- Two of these ribs hold ten 18650 cells (18.4 across, 65 long) in a battery pack, one rib near each end.
- Datum: the pack's middle height, and depth from the plane of the surrounding shell.
- Cell rows, two cells end to end in each: height +9.7 at depths 53.8, 34.4 and 15; height −9.7 at depths 15 and 34.4.
- The place of a sixth row holds a board tray, 15 wide and 2.5 thick, centred at height −10.5, depth 46.25. Leads must pass beside it.
- Case: inside depth from 2.8 to 64.2. Inside height 43.4 near the mouth, 41.5 at the floor.
- Loads: the cells' weight, about 0.5 kg in all, and knocks when the pack is dropped in.
- Warmth from the cells; must insulate.
- 600 a year.

The cells leave little room: at 19.4 pitch and with holes of 18.8, the web between neighbours is only 0.6 mm. Sintered PA12 makes that without a mould, insulates, and takes glue. 600 a year of a piece this small doesn't ask for tooling.

The rib is 40.8 high, where the case's narrow floor leaves 41.5, and 60.8 deep, where floor and face leave 61.4; the 0.6 to spare in depth lies at the face. Sintering can put either size 0.3 out. A rib of 41.3 × 61.3 would have only 0.2 and 0.1 to spare, and a large one would jam at the floor or hold the face open; this one, at its largest, still has 0.4 and 0.3. Its corners have 2 mm radii, to clear those of the case. At 6 mm thick it doesn't keep a cell square by itself: each cell sits in one rib only, and with 0.2 all round it can lean 3.5°, which moves its far end 3.2 mm. Neighbours are only 1 mm apart, so a jig must hold the cells parallel until the glue has set.

In the empty sixth place a slot of 15.6 × 3.1 takes the tray with 0.3 of glue all round. The tray is sintered too, and each can be 0.3 out: with 0.1 all round, a large tray could be 0.4 too big for a small slot, while with 0.3 it just goes in. A 14 mm hole opens into that slot and lets the leads through. The holes give the cells 0.2 all round, again for glue.

The model, in OpenSCAD:

```openscad
// Cell holder.

$fn = 96;

PACK_H = 47;
PACK_WALL = 1.8;
PACK_FACE = 1;
PACK_END = 66;
CELL_D = 18.4;
CELL_PITCH = 19.4;
HOLDER_T = 6;
CELL_ROWS = [
    for (cell = [[0.5, 2], [0.5, 1], [0.5, 0], [-0.5, 0], [-0.5, 1]])
        [CELL_PITCH * cell[0], 15 + CELL_PITCH * cell[1]]
];
TRAY_AT = [-10.5, 45];
TRAY = [15, 2.5];
TRAY_GAP = 0.3;  // all round, for glue; tray and slot are both sintered

module rounded_rectangle(size, r) {
    offset(r = r)
        square([size[0] - 2 * r, size[1] - 2 * r], center = true);
}

// A rib across the pack, drawn flat with Y along the pack's depth.
module cell_holder() {
    near = PACK_FACE + PACK_WALL + 0.6;  // sintering can put the rib 0.3 out
    far = PACK_END - PACK_WALL;

    linear_extrude(height = HOLDER_T, center = true)
        difference() {
            translate([0, (near + far) / 2])
                rounded_rectangle([PACK_H - 2 * PACK_WALL - 2.6, far - near], 2);
            for (at = CELL_ROWS)
                translate(at)
                    circle(r = CELL_D / 2 + 0.2);
            // way for the leads
            translate([CELL_ROWS[len(CELL_ROWS) - 1][0], CELL_ROWS[0][1]])
                circle(r = 7);
            translate([TRAY_AT[0], TRAY_AT[1] + TRAY[1] / 2])
                square([TRAY[0] + 2 * TRAY_GAP, TRAY[1] + 2 * TRAY_GAP], center = true);
        }
}

cell_holder();
```
